A pool cleaner rolls on three wheels with hard rims, and each needs a soft tread.
- Rim: 181.6 mm across and 21 mm wide. On its outer face a collar, 164.8 mm across, stands 1.8 mm proud of the rim's edge. On its inner face the rim's edge ends at 176 mm diameter, and the wheel is hollow within it.
- Running diameter: about 185 mm.
- The body's side is 22 mm from the rim's middle.
- Drive: 2.0 N m at stall, or 22 N at the tread. The tyre must not creep round the rim or walk off sideways.
- Load: 50 N when the cleaner is set down on one wheel.
- It grips wet plaster, tile and vinyl without marking them, in sun and chlorine, and wears out first. The owner changes it by hand.
- 120,000 a year.

To be changed by hand, the tyre has to hold itself on without glue. I mould it as a ring of channel section in TPU, which resists abrasion and stretches enough to go over the rim.

Its bore is 179.2 mm, so on a 181.6 mm rim it is stretched by 1.3 % and grips all round. Two lips, 2.5 mm thick, wrap the edges of the rim and stop it from walking off. The outer lip is moulded to the collar's 164.8 mm; stretched on the rim it opens to about 167 mm, and stands about 1 mm clear of the collar all round. The inner one stops at 171 mm as moulded and at about 173 mm on the rim, still past the rim's edge, so that one side goes on more easily.

The tread is 2.9 mm thick, 26 mm wide over the lips and 185 mm across as moulded. Stretched on the rim it runs at about 187 mm (181.6 + 2 × 2.9), which is 1 % over the 185 mm asked for and the same on all three wheels. A slight crown and 3 mm shoulders let it turn on the spot without scrubbing on an edge. The mould parts at the crown, and the soft tyre is stripped off the core that forms the channel.

The part in build123d (millimetres):

```python
"""Tyre. A channel, whose two lips wrap the edges of the rim."""

import math
from build123d import *

TYRE_D, TYRE_W = 185, 26
LIP_R = 82.4
RIM_W = 21
TYRE_BORE = 179.2
INNER_LIP_R = 85.5


def bent(points, radii, closed):
    """Lines from point to point, with an arc at each corner that has a radius."""
    turns = []
    for k, (point, radius) in enumerate(zip(points, radii)):
        if not radius:
            turns.append((point, None, point))
            continue
        back, on = (points[k - 1] - point).normalized(), (points[(k + 1) % len(points)] - point).normalized()
        half = math.radians(back.get_angle(on)) / 2
        reach = radius / math.tan(half)
        turns.append((point + back * reach, point + (back + on).normalized() * radius * (1 / math.sin(half) - 1), point + on * reach))
    edges = []
    for k, (start, middle, end) in enumerate(turns):
        if middle is not None:
            edges.append(Edge.make_three_point_arc(start, middle, end))
        if closed or k + 1 < len(turns):
            edges.append(Edge.make_line(end, turns[(k + 1) % len(turns)][0]))
    return Wire(edges)


def outline(corners, plane=Plane.XY):
    """A flat face through corners (u, v) or (u, v, radius)."""
    return Face(bent([plane.from_local_coords(c[:2]) for c in corners], [c[2] if len(c) > 2 else 0 for c in corners], True))


tread, rim, side, edge = TYRE_D / 2, TYRE_BORE / 2, TYRE_W / 2, RIM_W / 2
with BuildPart() as tyre:
    outer = [(rim, edge), (LIP_R, edge), (LIP_R + 0.3, side, 0.6), (tread - 0.3, side, 3)]
    inner = [(tread - 0.3, -side, 3), (INNER_LIP_R + 0.3, -side, 0.6), (INNER_LIP_R, -edge), (rim, -edge)]
    revolve(outline([*outer, (tread, 0, 100), *inner], Plane.XZ), Axis.Z)

result = tyre.part
```
